- Spreads the pull of a clamping bolt inside a curved, slotted track, so that a tilting saw table can be locked at any angle.
- Datum: the tilt axis; the track hangs below it.
- The track's inner face has a radius of 53 mm. Its cheeks are 21.4 mm apart at 45 mm below the axis and 21.1 mm at 53 mm. A slot 10.3 mm wide runs along its middle.
- The bolt is M10, with a head 16 mm across flats. The underside of its head lies 48 mm below the axis, and the shank goes down through the slot.
- A hand knob turns on the bolt from below, so the head must not turn.
- Pull: about 2,000 N. Loosened, the track slides past through 60 degrees.
- Sawdust; two per saw, 6,000 a year.

The bolt's flat head would touch a curved track only along lines. The shoe puts a matching face of 53 mm radius between them. On both sides of the slot it bears on about 24 x 10 mm, so 2,000 N gives 8 MPa.

Zinc die casting makes the curve, the hexagon and the hole in one shot, with nothing left to machine.

The shoe is 20.6 mm wide, which leaves about 0.4 mm to each cheek. It can't twist in the track, so it can hold the bolt: a hexagonal pocket 16.5 mm across and 3 mm deep takes the head. The wall beside the pocket's flats is still 2 mm thick.

Below the head 5 mm of zinc carries the pull. The hole is 10.9 mm at the head and narrows slightly downward for the core pin, clear of the M10 shank.

The model, in FreeCAD:

```python
"""Clamp shoe. Holds the lock bolt's head inside the trunnion"""

import math
import FreeCAD as App
import Part
from FreeCAD import Vector

DRAFT = 1
FLATS = {4: 7, 6: 10, 8: 13, 10: 16, 12: 18, 16: 24}
TRUNNION_R = 58
TRUNNION_T = 5
SHOE_SEAT = -48
TRUNNION_ROOM = 11.2
SHOE_TOP, SHOE_SIZE = SHOE_SEAT + 3, (24, 20.6)


def inset(length, draft):
    """How far a drafted side moves in over a length."""
    return length * math.tan(math.radians(draft))


def centred(width, height, radius, z):
    x, y = width / 2 - radius, height / 2 - radius
    arcs = [
        Part.makeCircle(radius, Vector(u, v, z), Vector(0, 0, 1), 90 * k, 90 * k + 90)
        for k, (u, v) in enumerate([(x, y), (-x, y), (-x, -y), (x, -y)])
    ]
    edges = []
    for arc, following in zip(arcs, arcs[1:] + arcs[:1]):
        edges += [arc, Part.makeLine(arc.Vertexes[-1].Point, following.Vertexes[0].Point)]
    return Part.Wire(edges)


def hexagon(flats, z):
    radius = flats / math.sqrt(3)
    corners = [
        Vector(radius * math.cos(math.radians(60 * k)), radius * math.sin(math.radians(60 * k)), z)
        for k in range(6)
    ]
    return Part.makePolygon(corners + corners[:1])


width, height = SHOE_SIZE
step = inset(SHOE_TOP + TRUNNION_R, DRAFT)
shoe = Part.makeLoft([
    centred(width, height, 2, SHOE_TOP),
    centred(width - 2 * step, height - 2 * step, 2 - step, -TRUNNION_R),
], True, True)
shoe = shoe.common(Part.makeCylinder(
    TRUNNION_R - TRUNNION_T, 2 * TRUNNION_ROOM, Vector(0, -TRUNNION_ROOM, 0), Vector(0, 1, 0)))

flats = FLATS[10] + 0.5
shoe = shoe.cut(Part.makeLoft([
    hexagon(flats, SHOE_TOP),
    hexagon(flats - 2 * inset(SHOE_TOP - SHOE_SEAT, 3), SHOE_SEAT),
], True, True))

depth = SHOE_SEAT + TRUNNION_R
shoe = shoe.cut(Part.makeCone(
    10.9 / 2, 10.9 / 2 - inset(depth, 2), depth, Vector(0, 0, SHOE_SEAT), Vector(0, 0, -1)))

result = shoe
Part.show(result)
```
